A framed front door hangs from this upright. Heights are from the step, and depths from the edge that meets the rails.

- Three rails, 56 mm thick, end here with central tenons 18 mm thick and 70 long. The tenons lie at 37–87, 117–167, 807–882 and 1,815–1,890 mm.
- Haunches 14.5 mm long fill 87–117, 882–897 and 1,890–1,930 mm.
- The door runs from 12 to 1,930 mm. The jamb stands 119 mm from the rails' shoulders and needs a 4 mm gap.
- Butt hinges, 102 mm high, 3 thick, with 8 mm corners, sit at 260, 1,400 and 1,680 mm and reach 36.5 mm in from the inner face. Each takes four 4.5 mm screws: two 14 mm in from that face, 13 mm above and below the hinge's middle, and two 27 mm in, 39 mm above and below it.
- A sill seal's groove, 4 wide and 6 deep, crosses the foot 12 mm outside mid-thickness.
- Each hinge pulls or pushes with up to 600 N.
- It is rained on, and 120 are needed a year.

The upright takes every load of the door, so it runs full height in one piece of spruce, 56 x 115 mm, with the rails let into it.

Mortises are 72 mm deep, which leaves 2 mm for glue under the tenons and 43 mm of solid wood toward the hinges. Shallow grooves, 15 mm deep, take the haunches. Both are 18.2 mm wide, and their corners are drilled out because a router can't cut them square.

The hinge recesses are 3 mm deep with pilot holes. None shares its height with a mortise, so every screw bites in full timber.

Two grooves cross the foot: one for the sill seal, and one 8 mm farther out as a drip, so that water falls before it reaches the seal. The long edges are rounded to 2 mm, which makes a small groove where a rail meets the stile.

The part in FreeCAD (millimetres):

```python
"""Hinge stile."""

import FreeCAD as App
import Part
from FreeCAD import Vector

CLEAR_H = 1915
OVERLAP = 15
KERF_W = 4
KERF_D = 6
LEAF_T = 56
FLOOR_GAP = 12
STILE_W = 115
TOP_RAIL_W, LOCK_RAIL_W = 115, 120
LOCK_RAIL_Z = 792
EASE = 2  # rounded edges, which meet as a groove at each joint
DRIP_Y, SWEEP_Y = -20, -12  # kerfs under the leaf: a drip, and the sill seal's seat
TENON_T, GLUE_GAP, END_GAP = 18, 0.1, 2
TENON_L = 70
TENON_W = 75
TWIN_W, TWIN_Z = 50, (25, 105)  # the wide bottom rail has two tenons an end, with a haunch between
GROOVE_D = 15
COVER = 15  # a shoulder above and below the lock rail's tongue keeps water out of its mortise
PILOT_D, PILOT_L, LET_IN_PLAY = 3, 26, 0.5  # for the fittings and their screws
RELIEF_D, RELIEF_IN = 10, 3  # drilled corners let a square tenon into a routed mortise
HINGE_Z = (260, 1400, 1680)
HINGE_L, HINGE_W, HINGE_T, HINGE_R = 102, 89, 3, 8
KNUCKLE_D = 14
HINGE_HOLES = ((-39, 35), (-13, 22), (13, 22), (39, 35))  # along the pin and away from it
FACE = LEAF_T / 2
LEAF_TOP = CLEAR_H + OVERLAP
TOP_RAIL_Z = LEAF_TOP - TOP_RAIL_W
SLOT_W = TENON_T + 2 * GLUE_GAP
PIN_Y = FACE + KNUCKLE_D / 2 + 1
# each rail's tongue, then its tenons
TOP_RAIL = ((0, TOP_RAIL_W), [(0, TENON_W)])
LOCK_RAIL = ((COVER, LOCK_RAIL_W - COVER), [(COVER, COVER + TENON_W)])
BOTTOM_RAIL = ((TWIN_Z[0], TWIN_Z[1] + TWIN_W), [(z, z + TWIN_W) for z in TWIN_Z])
RAILS = ((FLOOR_GAP, BOTTOM_RAIL), (LOCK_RAIL_Z, LOCK_RAIL), (TOP_RAIL_Z, TOP_RAIL))
STILE_GROOVES = (
    *((z + tongue[0] - GLUE_GAP, z + tongue[1] + GLUE_GAP) for z, (tongue, _) in RAILS[:2]),
    (TOP_RAIL_Z - GLUE_GAP, LEAF_TOP + RELIEF_D),
)
STILE_MORTISES = tuple((z + a - GLUE_GAP, z + b + GLUE_GAP) for z, (_, tenons) in RAILS for a, b in tenons)


def edges_along(shape, axis):
    """The straight edges of a box that run along an axis."""
    return [e for e in shape.Edges if abs(e.tangentAt(e.FirstParameter).dot(axis)) > 0.99]


def mortise(start, end, depth):
    """The room of a mortise or groove along X, down from z = 0."""
    room = Part.makeBox(end - start, SLOT_W, depth, Vector(start, -SLOT_W / 2, -depth))
    y = SLOT_W / 2 - RELIEF_IN
    corners = [
        Part.makeCylinder(RELIEF_D / 2, depth, Vector(cx, cy, -depth))
        for cx in (start + RELIEF_IN, end - RELIEF_IN)
        for cy in (-y, y)
    ]
    return room.multiFuse(corners).removeSplitter()


def hinge_seat(z):
    """Recess and pilot holes for a hinge leaf at height z, in the stile's outer edge."""
    length, width = HINGE_L + LET_IN_PLAY, HINGE_W + LET_IN_PLAY
    recess = Part.makeBox(length, width, HINGE_T, Vector(z - length / 2, -PIN_Y - width / 2, -STILE_W))
    recess = recess.makeFillet(HINGE_R, edges_along(recess, Vector(0, 0, 1)))
    pilots = [
        Part.makeCylinder(PILOT_D / 2, PILOT_L, Vector(z + along, -PIN_Y + away, -STILE_W))
        for along, away in HINGE_HOLES
    ]
    return recess.multiFuse(pilots)


def stile():
    """X is the height over the step; the mortised edge lies on z = 0, and the house toward -Y."""
    part = Part.makeBox(LEAF_TOP - FLOOR_GAP, LEAF_T, STILE_W, Vector(FLOOR_GAP, -FACE, -STILE_W))
    part = part.makeFillet(EASE, edges_along(part, Vector(1, 0, 0)))
    for span in STILE_GROOVES:
        part = part.cut(mortise(*span, GROOVE_D))
    for span in STILE_MORTISES:
        part = part.cut(mortise(*span, TENON_L + END_GAP))
    for y in (DRIP_Y, SWEEP_Y):
        part = part.cut(Part.makeBox(KERF_D, KERF_W, STILE_W, Vector(FLOOR_GAP, -y - KERF_W / 2, -STILE_W)))
    return part


result = stile()
for z in HINGE_Z:
    result = result.cut(hinge_seat(z))
result = result.removeSplitter()
Part.show(result)
```
